Design the link between shoulder and elbow of a handling robot; 300 a year. x runs from the shoulder axis to the elbow axis, 600 mm away; y is across; z is outward from the robot's middle plane.

It bolts to two reducer outputs. The shoulder's is 153 mm in diameter with its face at z 74, and has fifteen M8 threads in three clusters at radii 51.5 and 64. The elbow's is 105 mm, face at z 70, with six M10 on a 78 circle. The reducer cases end at z 62 and 58. Measured from x, the clusters are centred at 0, 120 and 240°, and the elbow's screws start at 15°. An 8 mm diamond pin stands 10 mm out of each output and clocks the link: at radius 56 and 60° at the shoulder, at radius 40 and 105° at the elbow. Each reducer's grease is reached through the hub, by an M10x1 plug: at radius 60 and 185° at the shoulder, on the axis at the elbow.

Peak torque is 2,200 N m at the shoulder and 1,029 at the elbow. Two M8-stud buffers, 50 × 45 mm, belong to this link. At z 80 their tips must be at (157, 56), facing +y, and at (146, -59), facing 22° back from -y. Each may take 45 kN. A 42 mm cable conduit has to run along the link, protected, in two clips with two M5 screws each. The elbow's stop dog, 20 mm in diameter, sits 36 mm deep in this link, at 225° about the elbow, and has to meet pins on the next link at radius 109 that reach z 74. For mastering, a 6 mm gauge pin enters this link from the -z side at (146, 0) and at (487, 0). Keep it light: the shoulder lifts it.

Light, stiff and hollow for the conduit points to a cored box. It is sand-cast in A356 and heat-treated to T6, which suits 300 a year.

The beam is 84 mm thick in z and tapers from 164 mm deep at the shoulder to about 118 near the elbow, with 8 mm walls. Where it is slimmest between the hubs, the side walls alone keep the full shoulder torque to about 33 MPa. A buffer at 45 kN, 157 mm from the axis, brings 7.1 kN m, over three times as much; even if all of that reached this section, the walls would see about 105 MPa, and sand-cast A356-T6 yields at about 165. The conduit enters and leaves by a window near each hub, and those windows also let the hub screws be reached.

Each hub has a machined seat that centres it on its reducer, and both are cut in one set-up so that the axes stay parallel. Skirts end at z 63 and 59, 1 mm off the reducer cases.

Both buffers sit on one lug under the beam. A heel ties it to the hub and a cross rib to the beam's sides, since 45 kN arrives outside the box.

CAD program (CadQuery, mm):

```python
"""Lower arm."""

import math
import cadquery as cq

SHOULDER_HIGH = 530
ARM_LENGTH = 600
GAUGE_PIN = 6
GAUGE_R = {"J2": 146, "J3": 113}
DRAFT, LEAST_DRAFT, STOCK, LEAD_IN = 1.5, 1.1, 3, 0.5
PLATE = 3
HORN_TOP = 482
TIP_ANGLES = (-58, -67)
ARM_INNER, ARM_OUTER, ARM_WALL = 106, 190, 8
ARM_ROWS = [(0, 82), (150, 74), (300, 66), (450, 59), (ARM_LENGTH, 60)]  # place, half width
ARM_PADS, ARM_PAD_HIGH = [(198, 47), (503, 41)], 7
HUB_FLOOR, HUB_RIM = 100, 122
SHOULDER_HUB, SHOULDER_SKIRT, SHOULDER_FACE = 112, 63, 74
ELBOW_HUB, ELBOW_SKIRT, ELBOW_FACE = 78, 59, 70
CLIP_FLOOR = 112
CLIP_AT = (184, 510)
CLIP_SCREWS = [(27, -8), (27, 8)]
CLUSTER, CLUSTER_TURNS = [(64, -13), (64, 0), (64, 13), (51.5, -8), (51.5, 8)], (0, 120, 240)  # the shoulder's screws: radius and angle
GAUGE_RIB_UNDER = 96
STOP_D = 20
DOG_SUNK = 36
DOG_SLANT = 15  # the elbow's dog leans, so that its seat runs in behind the reducer's carrier
BUFFER_D = 50
BUFFER_HIGH = 45
BUFFER_STUD = 10
BUFFER_R = 157
BUFFER_LEVEL = 80
J2_STOPS = (-87, 126)
LUG_UNDER, LUG_FROM, LUG_TO, LUG_RIB, LUG_TAIL = 54, 126, 188, 14, 40  # one lug under the lower arm carries both buffers and has the gauge hole; a rib ties it to the beam's sides
J2_CARRIER = 153  # size 110E
J3_CARRIER = 105  # size 40E
X, Y, Z = cq.Vector(1, 0, 0), cq.Vector(0, 1, 0), cq.Vector(0, 0, 1)


def polar(r, angle):
    return r * math.cos(math.radians(angle)), r * math.sin(math.radians(angle))


def ring(circle, count, start=0):
    """Points evenly spaced on a pitch circle."""
    return [polar(circle / 2, start + 360 * k / count) for k in range(count)]


def outline(points, plane="XY", origin=(0, 0, 0)):
    """A closed wire through corners (x, y) or (x, y, radius)."""
    bends = []
    for k, p in enumerate(points):
        here = cq.Vector(p[0], p[1], 0)
        if len(p) < 3:
            bends.append((here, None, here))
            continue
        r = p[2]
        before, after = points[k - 1], points[(k + 1) % len(points)]
        back = (cq.Vector(before[0], before[1], 0) - here).normalized()
        on = (cq.Vector(after[0], after[1], 0) - here).normalized()
        half = back.getAngle(on) / 2
        run = r / math.tan(half)
        middle = here + (back + on).normalized() * (r / math.sin(half) - r)
        bends.append((here + back * run, middle, here + on * run))
    wire = cq.Workplane(plane, origin=origin).moveTo(bends[0][0].x, bends[0][0].y)
    for (_, middle, end), (following, _, _) in zip(bends, bends[1:] + bends[:1]):
        if middle is not None:
            wire = wire.threePointArc((middle.x, middle.y), (end.x, end.y))
        wire = wire.lineTo(following.x, following.y)
    return wire.close()


def mirrored(points):
    """A symmetric outline from its upper half."""
    return [*points, *((p[0], -p[1], *p[2:]) for p in reversed(points) if p[1])]


def slab(points, depth, draft=DRAFT):
    """An upright outline drawn from the arm's middle plane towards -y, with draft."""
    return outline(points, "XZ").extrude(depth, taper=draft)


def turned(points, at=(0, 0, 0), axis=Z):
    """A body of revolution through (radius, height) or (radius, height, corner radius)."""
    body = outline(points, "XZ").revolve(360, (0, 0, 0), (0, 1, 0))
    return cq.Workplane(obj=body.val().moved(cq.Location(cq.Plane(at, normal=axis))))


METRIC = {5: 0.8, 8: 1.25}  # pitch
JIG_POINT = 0.3  # the drill press's drills are more pointed than the mill's


def drilled(at, way, d, depth, thread=0, pitch=0, point=0.182):
    """A hole from its mouth: drilled or reamed, or tapped over a thread length; the drill's point is in diameters."""
    core = round(d - pitch, 2)
    step = [(d / 2, thread), (core / 2, thread)] if thread else []
    return turned([(0, 0), (d / 2, 0), *step, (core / 2, depth), (0, depth + point * core)], at, way)


def seat(at, out, d, high, fit=False):
    """A round milled recess or face: the middle of its floor, the way out of the metal, and how high it is cleared."""
    r = d / 2
    mouth = [(r, high - LEAD_IN), (r + LEAD_IN, high)] if fit else [(r, high)]
    return turned([(0, 0), (r, 0), *mouth, (0, high)], at, out)


TIP_AHEAD = TIP_ANGLES[0] - 90 + J2_STOPS[1]  # angle about the shoulder, from x to the tip of the buffer on the -y side
HORN_ASIDE = SHOULDER_HIGH - HORN_TOP + BUFFER_R * math.cos(math.radians(J2_STOPS[0]))
J2_BUFFERS = [
    cq.Plane(tip - out * BUFFER_HIGH, Z, out)
    for tip, out in (
        (cq.Vector(*polar(BUFFER_R, TIP_AHEAD), BUFFER_LEVEL), cq.Vector(*polar(1, TIP_AHEAD - 90), 0)),
        (cq.Vector(BUFFER_R, HORN_ASIDE, BUFFER_LEVEL), Y),
    )
]
J3_DOG = cq.Vector(ARM_LENGTH, 0, ELBOW_FACE + 7.5) + cq.Vector(*polar(ELBOW_HUB - 3.5, 225), 0)
J3_DOG_OUT = cq.Vector(*polar(math.cos(math.radians(DOG_SLANT)), 225), -math.sin(math.radians(DOG_SLANT)))
J2_DRAIN = (*polar(60, 185), HUB_FLOOR)
J3_DRAIN = (ARM_LENGTH, 0, HUB_FLOOR)
WASHER = 2  # ISO 7089
J2_HUB = [polar(r, a + turn) for turn in CLUSTER_TURNS for r, a in CLUSTER]
J3_HUB = ring(78, 6, 15)
HUB_DOWEL_D = 8
HUB_DOWEL_ANGLES = (60, 105)
HUB_DOWELS = [
    cq.Vector(*polar(56, HUB_DOWEL_ANGLES[0]), SHOULDER_FACE),
    cq.Vector(*polar(40, HUB_DOWEL_ANGLES[1]), ELBOW_FACE) + X * ARM_LENGTH,
]


def arm_beam(wall):
    """The beam through its sections, with draft each way from the parting in its middle."""
    low, top = ARM_INNER + wall, ARM_OUTER - wall
    sections = []
    for x, half in ARM_ROWS:
        w = half - wall
        points = [(-w, low + 1, 5), (0, low - 0.5), (w, low + 1, 5), (w, top - 1, 5), (0, top + 0.5), (-w, top - 1, 5)]
        sections.append(outline(points, "YZ", (x, 0, 0)).val())
    return cq.Workplane(obj=cq.Solid.makeLoft(sections))


def stop_lug():
    """Between the seats of the shoulder's two buffers, with a heel on the hub and a rib across the beam."""
    root, (front, rear), half, end = ARM_INNER + 5, J2_BUFFERS, ARM_ROWS[2][1], LUG_TO + LUG_RIB
    inner, outer = (front.toWorldCoords((0, k * (BUFFER_D / 2 + 1), 0)) for k in (1, -1))
    side = [(90, root), (90, SHOULDER_SKIRT + 1), (LUG_FROM - 6, SHOULDER_SKIRT + 1, 3), (LUG_FROM, LUG_UNDER, 3), (end, LUG_UNDER, 8), (end + LUG_TAIL, root)]
    plan = outline([(80, 0), (80, inner.y), (inner.x, inner.y), (outer.x, outer.y), (end, outer.y), (end + LUG_TAIL + 1, inner.y), (end + LUG_TAIL + 1, 0)]).extrude(root)
    heel = [(90, root), (90, SHOULDER_SKIRT + 1), (LUG_FROM, SHOULDER_SKIRT + 1, 3), (LUG_FROM, root)]
    rib = [(LUG_TO, root), (LUG_TO, LUG_UNDER + 4), (end, LUG_UNDER + 4), (end, root)]
    taper = outline(
        [(-half, root), (-half, ARM_INNER), (outer.y, LUG_UNDER + 8), (rear.origin.y, LUG_UNDER + 8), (half, ARM_INNER), (half, root)],
        "YZ", (LUG_FROM, 0, 0),
    ).extrude(2 * end - LUG_FROM)
    return (
        slab(side, rear.origin.y).mirror("XZ")
        .union(slab(side, half / 2).intersect(plan))
        .union(slab(heel, half / 2).mirror("XZ", union=True))
        .union(slab(rib, half, LEAST_DRAFT).mirror("XZ", union=True).intersect(taper))
    )


def arm_skin():
    skin = arm_beam(0)
    skin = skin.union(turned([(0, SHOULDER_SKIRT - 5), (SHOULDER_HUB, SHOULDER_SKIRT - 5), (SHOULDER_HUB, 92, 24), (84, 101, 8), (84, HUB_RIM, 3), (0, HUB_RIM + 3)]))
    skin = skin.union(turned([(0, ELBOW_SKIRT - 4), (ELBOW_HUB, ELBOW_SKIRT - 4), (ELBOW_HUB, 94, 14), (63, 101, 5), (63, HUB_RIM, 3), (0, HUB_RIM + 2)], (ARM_LENGTH, 0, 0)))
    for x, reach, wide in ((0, 132, 68), (ARM_LENGTH, -118, 50)):  # webs that blend the hubs into the beam
        web = [(x, 76), (x + reach * 0.72, 76, 20), (x + reach, ARM_INNER + 4), (x, ARM_INNER + 4)]
        skin = skin.union(slab(web, wide, 2).mirror("XZ", union=True))
    skin = skin.union(stop_lug())
    x, low = ARM_LENGTH - GAUGE_R["J3"], GAUGE_RIB_UNDER
    rib = [(x - 10, low, 3), (x + 10, low, 3), (x + 10, low + 16, 3), (x - 10, low + 16, 3)]
    return skin.union(slab(rib, 10).mirror("XZ", union=True))


def arm_room():
    """The channel for the conduit, with a window and a slanted mouth at each hub."""
    end, floor, top = ARM_LENGTH, HUB_FLOOR + STOCK, ARM_OUTER + 12
    sill = ARM_INNER + ARM_WALL + 12
    return (
        arm_beam(ARM_WALL)
        .union(outline(mirrored([(0, 72), (58, 69), (206, 24, 22)]), "XY", (0, 0, sill)).extrude(top - sill))
        .union(outline(mirrored([(508, 20, 18), (566, 48), (end, 49)]), "XY", (0, 0, sill)).extrude(top - sill))
        .union(turned([(0, floor), (76, floor), (77, top), (0, top)]))
        .union(turned([(0, floor), (54, floor), (55, top), (0, top)], (end, 0, 0)))
        .union(outline([(-10, HUB_RIM + 3), (8, HUB_RIM + 3, 10), (73, top), (-10, top)], "XZ", (0, 90, 0)).extrude(180))
        .union(outline([(end + 10, HUB_RIM + 2), (end + 10, top), (end - 38, top), (end - 4, HUB_RIM + 2, 3)], "XZ", (0, 70, 0)).extrude(140))
    )


def arm_pads():
    return [turned([(0, -4), (13, -4), (12, ARM_PAD_HIGH, 2), (0, ARM_PAD_HIGH)], (x, k * y, ARM_OUTER)) for x, y in ARM_PADS for k in (1, -1)]


def hub_screws(x, points, d, face, top):
    """Clearance holes through a hub's floor."""
    return cq.Workplane("XY", origin=(x, 0, face - 0.5)).pushPoints(points).circle(d / 2).extrude(top - face + 0.5)


def clip_cuts():
    """A milled face and two tapped holes for each of the conduit's clips."""
    cuts = []
    for x, k in zip(CLIP_AT, (-1, 1)):
        cuts.append(cq.Workplane("XY").box(42, 36, 4, centered=(True, True, False)).edges("|Z").fillet(11).translate((x + 21 * k, 0, CLIP_FLOOR)))
        cuts += [drilled((x + k * along, across, CLIP_FLOOR), -Z, 5, 11.5 + 2.5 * METRIC[5], 11.5, METRIC[5]) for along, across in CLIP_SCREWS]
    return cuts


ARM_CUTS = [
    seat((0, 0, SHOULDER_SKIRT), -Z, 2 * SHOULDER_HUB + 6, 8),
    seat((0, 0, SHOULDER_FACE), -Z, J2_CARRIER, SHOULDER_FACE - SHOULDER_SKIRT, True),
    seat((ARM_LENGTH, 0, ELBOW_SKIRT), -Z, 2 * ELBOW_HUB + 6, 8),
    seat((ARM_LENGTH, 0, ELBOW_FACE), -Z, J3_CARRIER, ELBOW_FACE - ELBOW_SKIRT, True),
    *[drilled(p, Z, HUB_DOWEL_D, 14) for p in HUB_DOWELS],
    seat((0, 0, HUB_FLOOR), Z, 146, 4),
    seat((ARM_LENGTH, 0, HUB_FLOOR), Z, 100, 4),
    hub_screws(0, J2_HUB, 9, SHOULDER_FACE, HUB_FLOOR + PLATE),
    hub_screws(ARM_LENGTH, J3_HUB, 11, ELBOW_FACE, HUB_FLOOR + WASHER),
    *[drilled(p, -Z, 10, 32, 11, 1) for p in (J2_DRAIN, J3_DRAIN)],  # for a taper plug M10x1
    *clip_cuts(),
    seat(J3_DOG, J3_DOG_OUT, STOP_D + 8, 14),
    seat(J3_DOG - J3_DOG_OUT * DOG_SUNK, J3_DOG_OUT, STOP_D, DOG_SUNK, True),
    *[drilled(p.origin, -p.zDir, 8, BUFFER_STUD + 4, BUFFER_STUD + 1.5, METRIC[8], JIG_POINT) for p in J2_BUFFERS],
    drilled((GAUGE_R["J2"], 0, LUG_UNDER), Z, GAUGE_PIN, 11),
    drilled((ARM_LENGTH - GAUGE_R["J3"], 0, GAUGE_RIB_UNDER), Z, GAUGE_PIN, 11),
]


def make_lower_arm():
    arm = arm_skin().cut(arm_room())
    for pad in arm_pads():
        arm = arm.union(pad)
    for cut in ARM_CUTS:
        arm = arm.cut(cut)
    return arm


result = make_lower_arm()
```
